- Gives 720 V and 0.04 A at 50 kHz in a small ferrite transformer. The primary has 12 turns for each 24 V half.
- Datum: the coil's axis (y) and the inner face of the flange that parts it from the primary.
- It sits on a 9 × 9 mm former with 1 mm corner radii, between flanges 8.5 mm apart. The flanges are 18 mm square.
- The core's outer legs face it 10 mm from the axis, and the winding must stay at least 2 mm from them.
- Closed case, up to 70 °C around it; no air pockets that could spark.
- Needed each year: 1,000.

The voltage ratio gives the turns: 720 / 24 × 12 = 360. I wind them by machine in 0.2 mm enamelled copper. At 0.04 A that is 1.3 A/mm², so the wire itself stays cool.

The coil fills the section's whole 8.5 mm length and builds up 2.5 mm. That space is 21.3 mm² and the copper takes 11.3 mm², a fill of 0.53, which a machine reaches without laying every turn perfectly.

The outside is then 14 mm square with 3.5 mm corners. It stays 3 mm from the core's outer legs and 2 mm below the flange rims, so no turn can slip over into the primary's section. Filling the section to the rim would leave only 1 mm to the core.

After winding, the coil is impregnated with varnish under vacuum. That fills the pockets between turns and locks the wire.

The part in CadQuery (millimetres):

```python
"""Secondary winding."""

import cadquery as cq

FORMER = 9
BUILD = 2.5
SECONDARY_SPAN = (0, 8.5)
span = SECONDARY_SPAN

bore = (
    cq.Workplane("XZ")
    .workplane(offset=-span[1])
    .rect(FORMER, FORMER)
    .extrude(span[1] - span[0])
    .edges("|Y")
    .fillet(1)
)

coil = (
    cq.Workplane("XZ")
    .workplane(offset=-span[1])
    .rect(FORMER + 2 * BUILD, FORMER + 2 * BUILD)
    .extrude(span[1] - span[0])
    .edges("|Y")
    .fillet(1 + BUILD)
    .cut(bore)
)

result = coil
```
